Two 6804 ball bearings (20 x 32 x 7) sit in one 32 mm bore of a rover's suspension pivot, and this part keeps their outer rings apart. Measured along the axle, the first bearing fills -9 to -2 mm and the second 32 to 39; a shoulder stops the second and a retaining ring holds the first. The 20 mm axle and the inner rings turn inside. Anything that supports an outer ring may have a bore of 30 mm at most. When the rover skids sideways, up to 88 N goes along the stack. Eight are needed a year.

The gap between the bearings is 34 mm, and that is the length. A plain tube, turned from 6061 bar, is enough. Its two ends are faced parallel so that the rings don't tilt.

The outside is 31.8 mm, which slides into the 32 mm bore with 0.1 mm all round; the bore guides it, so it needs no fit. The inside is 29 mm. That stays under the 30 mm limit, so the outer rings are well supported, and leaves 4.5 mm round the axle. Chamfers of 0.3 mm ease it in. They leave about 104 mm² at each end, so 88 N gives less than 1 MPa.

The model, in CadQuery:

```python
"""Pivot spacer. z = 0 is its end at the first bearing, which lies at -2 mm along the axle."""

import cadquery as cq

B6804 = (20, 32, 7)
PIVOT_BEARING_W = (-9, 32)


def tube(size, length):
    return cq.Workplane("XY").circle(size[0] / 2).circle(size[0] / 2 - size[1]).extrude(length)


SPACER_L = PIVOT_BEARING_W[1] - PIVOT_BEARING_W[0] - B6804[2]

spacer = (
    tube((B6804[1] - 0.2, 1.4), SPACER_L)
    .faces("<Z or >Z")
    .edges(cq.selectors.RadiusNthSelector(-1))
    .chamfer(0.3)
)

result = spacer
```
